At the rear of a 63 A plug, one piece must press the cable seal, carry the cable clamp and guide the cable out; 20,000 a year, used outdoors. Measured from the end of the grip's tail, a 66 x 3 thread runs 10 mm forward, a 62 mm neck lies ahead of it for a 2.9 x 8 lock screw 13 forward, and a 57 mm thrust ring waits 4 behind. Two clamp jaws, 15.4 mm long along the cable and 67 wide, close across it until their ears are 13 apart; their saddles fill 19.9 mm to each side of the axis, and 8.6 mm screw bosses cross between them 27 mm to each side. Hand torque is 15 Nm, and a cable of up to 34.5 mm pulls with 120 N.

The nut carries torque and pull, so it is moulded in PA6-GF30. An unscrewing core forms the thread, and two side splits form everything that opens sideways.

Six lobes, 74 mm across flats, give the hand a hold for 15 Nm. Behind the thread a shoulder meets the thrust ring, and a 37 mm hole lets the cable through.

The jaws slide in windows 16 mm long. Between the windows stand two posts, 13 mm wide, which stop the jaws when closed. They are I-sections with a 3 mm web, to avoid thick lumps, and the web is pierced for the screw bosses. Each post takes 60 N of the cable's pull.

Behind the windows a bell mouth, 71 mm across plus ribs, guides the cable over a lip rounded 3 mm.

A boss on one flat seats the lock screw's head 7.2 mm out from the neck, so the 8 mm screw bites 0.8 mm into it.

The model, in FreeCAD:

```python
"""Gland nut. z runs forward along the cable's axis, and the grip's tail ends at z = -137."""

import math

import FreeCAD as App
import Part
from FreeCAD import Vector

DRAFT, PLAY = 0.6, 0.2
FLANGE_R = 51
NECK_R = 31
TAIL_D = 66
THREAD_Z = -127
NUT_Z = -118
NUT_BACK_Z = -144
NUT_WALL = 3
NUT_AF, NUT_BACK_AF, LOBE_R = 74, 70.5, 23
LOCK_SCREW, LOCK_Z, LOCK_BITE = (2.9, 8), -124, 0.8  # its head seats when the point has sunk so far into the grip's neck
CABLE_HOLE_R, BELL_R, BELL_Z, END_Z, BELL_RIBS = 18.5, 35.5, -160, -174, 9
POST_W, POST_Y, POST_WEB = 13, 20.3, 3
EAR_Y = 33.5
CLAMP_Y = 27
CLAMP_SCREW = (4.2, 38)
SHOULDER_Z = NUT_BACK_Z + NUT_WALL
CLAMP_Z = (NUT_BACK_Z + BELL_Z) / 2


def turned(*points):
    """An outline of (r, z) points, revolved about z."""
    outline = [Vector(r, 0, z) for r, z in points]
    face = Part.Face(Part.makePolygon(outline + outline[:1]))
    return face.revolve(Vector(0, 0, 0), Vector(0, 0, 1), 360)


def hexagon(af, corner, z, turn):
    """A hexagonal wire with rounded corners, the first of them at the angle turn."""
    def polar(r, angle):
        return Vector(r * math.cos(math.radians(angle)), r * math.sin(math.radians(angle)), 0)

    arcs = []
    for i in range(6):
        angle = turn + 60 * i
        centre = polar((af / 2 - corner) / math.cos(math.radians(30)), angle) + Vector(0, 0, z)
        arcs.append([centre + polar(corner, angle + a) for a in (-30, 0, 30)])
    edges = []
    for arc, following in zip(arcs, arcs[1:] + arcs[:1]):
        edges.append(Part.Arc(*arc).toShape())
        edges.append(Part.LineSegment(arc[2], following[0]).toShape())
    return Part.Wire(edges)


def drafted(points, length, taper):
    """A convex outline of (y, z) points, extruded by length both ways along x, narrowing by the taper angle."""
    outline = [Vector(0, y, z) for y, z in points]
    inset = length * math.tan(math.radians(taper))
    end = []
    for before, p, after in zip(outline[-1:] + outline[:-1], outline, outline[1:] + outline[:1]):
        u = (p - before).normalize()
        v = (after - p).normalize()
        end.append(p + (v - u) * (inset / u.cross(v).Length))
    wires = []
    for x, section in ((-length, end), (0, outline), (length, end)):
        corners = [p + Vector(x, 0, 0) for p in section]
        wires.append(Part.makePolygon(corners + corners[:1]))
    return Part.makeLoft(wires, True, True)


def circles(shape, z):
    """The circular edges about the z axis at height z."""
    return [e for e in shape.Edges if isinstance(e.Curve, Part.Circle) and abs(e.Curve.Center.z - z) < 1e-4]


def nut_bore():
    """A plain mouth where the lock screw comes through, the thread and the cable hole"""
    r = TAIL_D / 2
    return turned((0, NUT_Z), (r + 2 * PLAY, NUT_Z), (r + PLAY, THREAD_Z + PLAY), (r, THREAD_Z), (r, SHOULDER_Z), (CABLE_HOLE_R + 0.2, SHOULDER_Z),
                  (CABLE_HOLE_R, NUT_BACK_Z - 1), (0, NUT_BACK_Z - 1))


top, foot = NUT_BACK_Z + 1, BELL_Z - 1
slope = math.tan(math.radians(DRAFT))

# Six lobes, with a chamfered front
nut = Part.makeLoft([hexagon(af, LOBE_R, z, 90) for af, z in ((NUT_AF, NUT_Z), (NUT_AF, NUT_Z - 8), (NUT_BACK_AF, NUT_BACK_Z - 1))], True, True)
nut = nut.common(turned((0, NUT_Z), (TAIL_D / 2 + 1, NUT_Z), (NUT_AF / 2 + 5, NUT_Z - 7), (NUT_AF / 2 + 5, END_Z), (0, END_Z)))

# Bell mouth
bell = turned((CABLE_HOLE_R, BELL_Z + 1), (CABLE_HOLE_R + 0.2, BELL_Z - 7), (CABLE_HOLE_R + 3.6, BELL_Z - 7), (CABLE_HOLE_R + 3.8, BELL_Z - 3.5),
              (BELL_R - 3.4, BELL_Z - 3.5), (BELL_R - 3, END_Z), (BELL_R - 0.3, END_Z), (BELL_R, BELL_Z + 1))
bell = bell.makeFillet(3, [e for e in circles(bell, BELL_Z - 7) if e.Curve.Radius < CABLE_HOLE_R + 1])
bell = bell.makeFillet(1, circles(bell, END_Z))
rib_h = BELL_Z - END_Z + 0.5
ribs = []
for i in range(BELL_RIBS):  # ribs of even height
    angle = math.radians(270 + 360 * i / BELL_RIBS)
    base = Vector((BELL_R + 0.2) * math.cos(angle), (BELL_R + 0.2) * math.sin(angle), BELL_Z + 1)
    ribs.append(Part.makeCone(1.9, 1.9 - rib_h * slope, rib_h, base, Vector(0, 0, -1)))
nut = nut.fuse([bell] + ribs).removeSplitter()

# Windows for the jaws, and two I-section posts between them
nut = nut.cut(drafted([(-FLANGE_R, BELL_Z), (FLANGE_R, BELL_Z), (FLANGE_R, NUT_BACK_Z), (-FLANGE_R, NUT_BACK_Z)], FLANGE_R, -DRAFT))
web = Part.makeBox(POST_WEB, 11, top - foot, Vector(-POST_WEB / 2, CLAMP_Y - 5.5, foot))
gap = 2 * CLAMP_SCREW[0] + 1  # passes the threaded jaw's boss
web = web.cut(Part.makeBox(POST_WEB + 2, 13, gap, Vector(-POST_WEB / 2 - 1, CLAMP_Y - 6.5, CLAMP_Z - gap / 2)))
posts = [
    drafted([(POST_Y, top), (POST_Y, foot), (POST_Y + 2.2, foot), (POST_Y + 2.2, top)], POST_W / 2, 2),
    drafted([(EAR_Y - 1.5, top), (EAR_Y - 1.5, foot), (BELL_R - 0.4, foot), (BELL_R + 1.4, top)], POST_W / 2, 2),
] + web.Solids
posts += [post.mirror(Vector(0, 0, 0), Vector(0, 1, 0)) for post in posts]
nut = nut.fuse(posts).removeSplitter()

# Boss for the lock screw
boss_r, boss_h = 1.1 * LOCK_SCREW[0], LOCK_SCREW[1] - LOCK_BITE
hole_r, hole_h = 0.38 * LOCK_SCREW[0], LOCK_SCREW[1]
lock = Vector(NECK_R, 0, LOCK_Z)
nut = nut.fuse(Part.makeCone(boss_r, boss_r - boss_h * slope, boss_h, lock, Vector(1, 0, 0)))
nut = nut.cut(Part.makeCone(hole_r, hole_r + hole_h * slope, hole_h, lock, Vector(1, 0, 0)))
nut = nut.cut(nut_bore())

result = nut.removeSplitter()
Part.show(result)
```
